Each mast of a laser-levelled scraper slides in a guide block. This part fixes the block to the rear of a steel cross tube, 50 mm high and 40 mm deep.

Datum: the middle of the block's front face, which lies level with the tube's middle.

- Block face: 80 mm wide, 90 mm high. It has M8 threads at x ±29, z ±35, and 6 mm dowel holes at x 15, z 35 and x -15, z -35.
- Screws go in from the front, past the tube. Their heads are 13 mm across.
- The tube ends 50 mm outboard of the datum.
- A snagged blade pulls one mast with 3.1 kN, 521 mm below the datum.
- The two masts of a machine, 970 mm apart, must stand parallel.
- Slurry and vibration. 200 a year.

The snag makes 3.1 kN × 521 mm = 1.6 kN·m, which the screws hold as a couple over 70 mm: 23 kN in each row, and the pull itself adds 1.6 kN to the lower one. The rows lie 10 mm beyond the tube's edges, so the plate bends there with 246 N·m. Across 86 mm of 8 mm plate that is about 270 MPa. S235 would yield, so I use S355.

The plate is 86 × 96 mm, which backs the block fully with 3 mm to spare all round, and it ends 7 mm inside the tube's end. Its 9 mm screw holes leave the heads 3.5 mm clear of the tube.

Welding pulls the plates out of line, and the masts would follow. They are therefore laser cut thicker than 8 mm, welded on, and faced in one plane. The two 6 mm dowel holes are then reamed in one jig, and they set each block parallel to the other. The screws only clamp.

The part in FreeCAD (millimetres):

```python
"""Guide plate, drawn flat: y is the brief's z. z = 0 lies against the tube, and z = 8 against the block, where the brief's datum is."""

import FreeCAD as App
import Part
from FreeCAD import Vector

SIDES = (-1, 1)  # left, right
CLEAR = {3: 3.4, 4: 4.5, 5: 5.5, 6: 6.6, 8: 9, 10: 11, 12: 13.5}  # ISO 273 clearance holes
BLOCK, GUIDE_PLATE_T, GUIDE_BOLT = (80, 70, 90), 8, (29, 35)
DOWEL, DOWEL_X = (6, 14), 15  # two set each guide block parallel to the other


def holes(points, d, start, end):
    return [Part.makeCylinder(d / 2, end - start, Vector(x, y, start)) for x, y in points]


GUIDE_BOLTS = [(x * GUIDE_BOLT[0], z * GUIDE_BOLT[1]) for x in SIDES for z in SIDES]
DOWELS = [(s * DOWEL_X, s * GUIDE_BOLT[1]) for s in SIDES]
thickness = GUIDE_PLATE_T

x, z = BLOCK[0] / 2 + 3, BLOCK[2] / 2 + 3
plate = Part.makeBox(2 * x, 2 * z, thickness, Vector(-x, -z, 0))
plate = plate.makeFillet(5, [e for e in plate.Edges if e.BoundBox.ZLength > thickness / 2])
plate = plate.cut(holes(GUIDE_BOLTS, CLEAR[8], -1, thickness + 1))
plate = plate.cut(holes(DOWELS, DOWEL[0], -1, thickness + 1))

result = plate
Part.show(result)
```
